A pleated cover protects the front of a cutting gantry's beam. Its lower edge hangs free above the beam's front flange, and spatter can blow in underneath. Close that gap over the whole exposed length.

Measure up from the flange's top and back from its front edge.
- The flange is aluminium, 20 mm thick, and can be tapped.
- The cover's lower edge is 15 mm up; its folds come to within 4 mm of the front edge, and they slide along the beam.
- A saddle passes over at 38 mm. Its hood passes 2 mm in front of the flange's edge, from 25 mm upward.
- End covers begin 1,690 mm either side of the beam's middle; the ends must disappear behind them.

Temperature swings 20 K either way from assembly. No load beyond a knock in cleaning. 100 a year.

An upright wall in front of the folds closes the gap, and a foot under them holds it. That is a plain angle, so it is sawn from 30 x 30 x 3 mm aluminium section, drilled and powder coated.

The wall is flush with the flange's edge, because the hood passes only 2 mm ahead. It rises 30 mm, which overlaps the cover's lower edge by 15 mm and stays 8 mm under the saddle. The folds run 1 mm behind it.

At 3,400 mm long, each end reaches 10 mm behind its end cover. Seven M5 screws, 550 mm apart, hold the foot. Their low heads stay about 9 mm under the folds.

Aluminium grows with the beam. A steel strip would shift 0.36 mm at the outer screws over 20 K, and the 5.5 mm holes give only 0.25 mm.

The model, in FreeCAD:

```python
"""Bellows strip."""

import FreeCAD as App
import Part
from FreeCAD import Vector

STRIP, STRIP_T, STRIP_L = 30, 3, 3400
STRIP_HOLE, STRIP_SCREWS = 18, [550 * k for k in range(-3, 4)]
CLEAR = {3: 3.4, 4: 4.5, 5: 5.5, 6: 6.6, 8: 9, 10: 11, 12: 13.5}

profile = [(0, 0), (STRIP, 0), (STRIP, STRIP_T), (STRIP_T, STRIP_T), (STRIP_T, STRIP), (0, STRIP)]
points = [Vector(-STRIP_L / 2, y, z) for y, z in profile]
strip = Part.Face(Part.makePolygon(points + points[:1])).extrude(Vector(STRIP_L, 0, 0))
holes = [Part.makeCylinder(CLEAR[5] / 2, STRIP_T, Vector(x, STRIP_HOLE, 0)) for x in STRIP_SCREWS]
strip = strip.cut(holes)

result = strip
Part.show(result)
```
